This part ties a sliding brake caliper to the car and takes the braking drag. Measure from the wheel's axis and the disc's middle plane, inboard positive. The upright has two M10 x 1.25 bolts, 82 mm apart, 51.5 mm from the axis, with its face at +20.75. The disc is 245 x 10 mm. Two pads, 17 mm thick, have plates 72.6 mm wide reaching in to 81 mm from the axis; their ears, 87 mm overall, rest at 117.5 mm and drop in from outside. Two caliper pins, for 10 mm bores, slide 110 mm apart, 120 mm from the axis, entering at +28.75 and reaching -15. A bellows bead, 12.7 mm bore and 2.4 mm wide, grips each pin's entry from +23.75. An 83 mm bridge passes between the pins. Total drag: 6.3 kN either way, 101 mm out. Keep 45 mm round the axis clear. Wet, salty; 40,000 a year.

Drag acts 49.5 mm from the bolts' line, so it turns the lugs with 312 N·m. I join them with a tie bar 9 mm thick and 23 mm high. I estimate 245 to 275 MPa in it while the bolts grip, and more than the 320 MPa yield if both slip, so that load needs a test. Ductile iron, sand cast, suits this shape; zinc plating covers it.

The casting parts at the bar's back and drafts 1° both ways. One section runs through both pad horns and the pin boss on each side. Both pad seats are milled in one pass, 73 mm wide, and a 10 mm radius leads each abutment into the bar.

The disc slot is 13.5 mm wide, 1.75 mm clear on each side, and its sloping floors clear the rim by 1.7 mm. The 10 mm pin bores end 2.75 mm beyond the pins. Each has a 15 mm spigot with a 13.5 mm neck for the bellows. The lugs are 14 mm thick and threaded through.

The part in CadQuery (millimetres):

```python
"""Carrier, drawn about the axis of the caliper's cylinder: x runs inboard, z toward the wheel's axis.

The wheel's axis lies at y = 0, z = 106 and the disc's middle plane at x = -46.25.
"""

from math import atan2, radians, tan
import cadquery as cq

STOCK = 1.5
PIN_Y, PIN_Z = 55, -14
WHEEL_Z = 106
CARRIER_DRAFT = 1
BAR_FRONT, BAR_BACK, BAR_LOW, BAR_HIGH, LEG_Y = -35.5, -26.5, 29, 52, 62  # the tie bar carries the drag's moment from lug to lug
MOUNT_Y = 41
MOUNT_Z = 54.5
MOUNT_R = 10.5
MOUNT_D = 10
MOUNT_TOP, MOUNT_FACE, MOUNT_BAND = MOUNT_Z + MOUNT_R - 0.8, BAR_BACK + 1, 26
SLOT_FROM, SLOT_TO, SLOT_APEX, SLOT_SLOPE = -53, -39.5, -37.4, 30  # the floors follow the disc's rim
HORN_FRONT, HORN_BACK, HORN_Y, HORN_TOP, TOE_END, GUIDE_BOSS = -67.5, -20.5, 50, 26.5, -82, 8.8
TOE = [(HORN_FRONT, 39, 63.2, 49, 7, -6, -19),  # x, inner side, outer side, ridge, top, shoulder, underside
       (TOE_END + 1, 42, 62.8, 53, -1, -8, -16), (TOE_END, 43.5, 61.5, 53, -2.5, -8.5, -15)]
PAD_Y, LEDGE_Z, LEDGE_Y = 36.5, -11.5, 44  # takes a pad 87 wide
CORNER_R, CORNER_Z, LEDGE_R, KEEL = 10, 25, 2, (53.5, -28, 4)  # radii and keel where the pads' drag passes
KNEE_Z, WAIST_Y = 43, 19  # the legs' knees and the lugs' feet carry the drag round that radius
SEAT_X, SEAT_R = -22.5, 12
SPIGOT_D, SPIGOT_NECK, SPIGOT_L, BEAD_W = 15, 13.5, 5, 2.5
GUIDE_BORE = 10
GUIDE_FLOOR = -64


def outward(x):
    """The place of an outline (u, v) across the cylinder's axis, with u along -y and v along z."""
    return cq.Location(cq.Plane((x, 0, 0), (0, -1, 0), (-1, 0, 0)))


def both_sides(half):
    return [*half, *((-y, *rest) for y, *rest in reversed(half))]


def blended(corners):
    """An outline from its corners (u, v) or (u, v, radius)."""
    outline = cq.Face.makeFromWires(cq.Wire.makePolygon([cq.Vector(*corner[:2]) for corner in corners], close=True))
    for u, v, radius in (corner for corner in corners if len(corner) == 3):
        nearest = min(outline.Vertices(), key=lambda vertex: (vertex.Center() - cq.Vector(u, v)).Length)
        outline = outline.fillet2D(radius, [nearest])
    return outline.outerWire()


def drafted(outline, start, end, draft=CARRIER_DRAFT):
    """A body that narrows by its draft from the outline at x = start to x = end."""
    far = outline.offset2D(-abs(end - start) * tan(radians(draft)), "intersection")[0]
    return cq.Workplane(obj=cq.Solid.makeLoft([outline.moved(outward(start)), far.moved(outward(end))]))


def turned(profile, y, z):
    """A body of revolution about a line along x from its corners (radius, x)."""
    return (cq.Workplane("XZ", origin=(0, y, z)).polyline([(x, -radius) for radius, x in profile]).close()
            .revolve(360, (0, 0, 0), (1, 0, 0)))


def ring(d, start, end, bore=0):
    """A ring round each of the two pins."""
    pins = [(-PIN_Y, 0), (PIN_Y, 0)]
    rings = cq.Workplane("YZ", origin=(start, 0, PIN_Z)).pushPoints(pins).circle(d / 2)
    if bore:
        rings = rings.pushPoints(pins).circle(bore / 2)
    return rings.extrude(end - start)


def hull(points):
    """The convex polyhedron round the points."""
    points = [cq.Vector(*point) for point in points]
    sides = {}
    for i, a in enumerate(points):
        for j, b in enumerate(points[:i]):
            for c in points[:j]:
                normal = (b - a).cross(c - a)
                if normal.Length < 1e-6:
                    continue
                normal = normal.normalized()
                heights = [(point - a).dot(normal) for point in points]
                if max(heights) < 1e-6 or min(heights) > -1e-6:
                    sides[tuple(k for k, height in enumerate(heights) if abs(height) < 1e-6)] = normal
    faces = []
    for side, normal in sides.items():
        corners = [points[k] for k in side]
        middle = sum(corners, cq.Vector(0, 0, 0)) * (1 / len(corners))
        u = (corners[0] - middle).normalized()
        v = normal.cross(u)
        corners.sort(key=lambda corner: atan2((corner - middle).dot(v), (corner - middle).dot(u)))
        faces.append(cq.Face.makeFromWires(cq.Wire.makePolygon(corners, close=True)))
    return cq.Workplane(obj=cq.Solid.makeSolid(cq.Shell.makeShell(faces)))


def haunch():
    """The inner horn's top runs up into both faces of the tie bar, round the corner that carries the pads' drag."""
    thick, thin = (SLOT_TO - 4, HORN_BACK - 0.3), (BAR_FRONT + 0.3, BAR_BACK - 0.3)
    corners = [(thick, HORN_Y - 1, 18), (thick, HORN_Y + 5, HORN_TOP - 2), (thick, HORN_Y + 2, BAR_LOW + 2), (thick, PAD_Y - 8, BAR_LOW + 2), (thick, PAD_Y - 8, HORN_TOP - 2),
               (thin, HORN_Y + 1, 17.5), (thin, HORN_Y + 6, HORN_TOP - 2), (thin, HORN_Y + 5, KNEE_Z), (thin, HORN_Y + 1, BAR_HIGH),
               (thin, PAD_Y - 16, BAR_HIGH), (thin, 2, BAR_LOW + 4), (thin, 2, HORN_TOP - 2)]
    body = hull([(x, -y, z) for ends, y, z in corners for x in ends])
    y, z, radius = PAD_Y - 1.8, BAR_LOW + 0.2, CORNER_R - 1.3
    window = blended([(-y, -z, radius), (y, -z, radius), (y, z, radius), (-y, z, radius)])
    for way in (-1, 1):
        body = body.cut(drafted(window, BAR_BACK, BAR_BACK + 20 * way, -CARRIER_DRAFT))
    return body


def carrier_casting():
    """Parted at the tie bar's back and drafted both ways along x."""
    inside, under, leg = PAD_Y - 2.5, LEDGE_Z - 2.5, MOUNT_Y + MOUNT_R
    horn = [(HORN_Y, HORN_TOP), (inside, HORN_TOP), (inside, 20), (PAD_Y + 1.5, 16), (PAD_Y + 1.5, 10), (inside, 6), (inside, under)]
    # tie bar, legs and mounting lugs
    bar = drafted(blended(both_sides([(PAD_Y - 2, BAR_LOW, CORNER_R - 1.5), (PAD_Y - 2, 20), (PAD_Y + 3, 17), (PAD_Y + 3, -2), (LEG_Y + 1.5, -2), (LEG_Y, KNEE_Z, 12),
                                      (leg, MOUNT_Z - 2, 3), (leg, MOUNT_Z + MOUNT_R, MOUNT_R),
                                      (MOUNT_Y - 6, MOUNT_Z + MOUNT_R, MOUNT_R), (WAIST_Y, BAR_HIGH, 18)])), BAR_BACK, BAR_FRONT)
    bar = bar.faces("<X").edges().filter(lambda e: e.Center().z > 0).fillet(1)
    # one section runs through both pad horns and the pin boss
    arm_section = blended([(*horn[0], 3), *horn[1:], (LEDGE_Y - 3, under - 1, 2.5), KEEL,
                           (PIN_Y + GUIDE_BOSS, PIN_Z - 2.5, 6), (PIN_Y + GUIDE_BOSS, -1, 3), (HORN_Y + 1, 8.5, 6)])
    arm = drafted(arm_section, BAR_BACK, HORN_FRONT - 3.5).union(drafted(arm_section, BAR_BACK, SEAT_X - 0.2))
    front = blended([(HORN_FRONT, 30), (HORN_FRONT - 10, 30), (HORN_FRONT - 10, -3), (HORN_FRONT - 1, 8, 10)])
    arm = arm.cut(cq.Workplane("XZ").placeSketch(cq.Sketch().face(front)).extrude(70))
    toe = [blended([(inner, side, 3), (PIN_Y - 3, low, 3), (outer - 2, low, 3), (outer, side, 3), (ridge, top, 5)]).moved(outward(x))
           for x, inner, outer, ridge, top, side, low in TOE]
    arm = arm.union(cq.Workplane(obj=cq.Solid.makeLoft(toe, True)))
    # the inner horn's back, the lug's two pads, and the collar for the bellows
    for back, corners in ((HORN_BACK, [(HORN_Y + 3, HORN_TOP, 5), *horn[1:4], (*horn[4], 2), (LEG_Y - 0.5, 10, 3), (LEG_Y - 0.5, 20, 5)]),
                          (SEAT_X - 0.2, [(HORN_Y - 3, 16), (HORN_Y - 3, -3), (LEG_Y + 1, -3), (LEG_Y - 1, 16)])):
        arm = arm.union(drafted(blended(corners), BAR_BACK, back))
    arm = arm.union(turned([(0, SLOT_TO - STOCK), (MOUNT_R - 1, SLOT_TO - STOCK), (MOUNT_R - 0.4, BAR_FRONT + 1), (MOUNT_R - 0.4, BAR_BACK),
                            (MOUNT_R - 1.5, MOUNT_FACE + STOCK), (0, MOUNT_FACE + STOCK)], -MOUNT_Y, MOUNT_Z))
    end = SEAT_X + SPIGOT_L + STOCK
    arm = arm.union(turned([(0, BAR_BACK - 6), (GUIDE_BOSS - 1, BAR_BACK - 6), (SEAT_R, BAR_BACK), (SEAT_R - 0.5, SEAT_X + STOCK),
                            (SPIGOT_D / 2 + 2, SEAT_X + STOCK), (SPIGOT_D / 2 + STOCK, end), (0, end)], -PIN_Y, PIN_Z))
    arm = arm.union(haunch())
    return bar.union(arm).union(arm.mirror("XZ"))


carrier = carrier_casting()

# disc slot and lug fronts in one plane
carrier = carrier.cut(
    cq.Workplane("YZ", origin=(SLOT_FROM, 0, 0))
    .polyline([(0, SLOT_APEX), *both_sides([((WHEEL_Z - SLOT_APEX) / tan(radians(SLOT_SLOPE)), WHEEL_Z)])]).close()
    .extrude(SLOT_TO - SLOT_FROM)
)

# flats where the gates were
carrier = carrier.cut(cq.Workplane("XY", origin=(0, 0, MOUNT_TOP)).rect(300, 300).extrude(50))

# one seat for both pads: ledges, and abutments whose radius arches into the tie bar above the lands
carrier = carrier.cut(
    cq.Workplane("YZ")
    .moveTo(0, -30)
    .lineTo(LEDGE_Y, -30)
    .lineTo(LEDGE_Y, LEDGE_Z - LEDGE_R)
    .tangentArcPoint((LEDGE_Y - LEDGE_R, LEDGE_Z), relative=False)
    .lineTo(PAD_Y, LEDGE_Z)
    .lineTo(PAD_Y, CORNER_Z)
    .threePointArc((PAD_Y - CORNER_R, CORNER_Z + CORNER_R), (PAD_Y - 2 * CORNER_R, CORNER_Z))
    .lineTo(0, CORNER_Z)
    .mirrorY()
    .extrude(TOE_END)
)

# faces for the upright
carrier = carrier.cut(cq.Workplane("YZ", origin=(MOUNT_FACE, 0, MOUNT_Z)).rect(2 * LEG_Y, MOUNT_BAND).extrude(2 * STOCK))

end = SEAT_X + SPIGOT_L
for cut in ((SPIGOT_D + 20, SEAT_X, 0, SPIGOT_D), (SPIGOT_D + 1, end, 0), (SPIGOT_D + 1, SEAT_X, SEAT_X + BEAD_W, SPIGOT_NECK), (GUIDE_BORE, GUIDE_FLOOR, end)):
    carrier = carrier.cut(ring(*cut))

carrier = (
    carrier.copyWorkplane(cq.Workplane("ZY", origin=(SLOT_TO, 0, MOUNT_Z)))
    .pushPoints([(0, -MOUNT_Y), (0, MOUNT_Y)])
    .cskHole(MOUNT_D, MOUNT_D + 2, 90, 20)
)

result = carrier
```
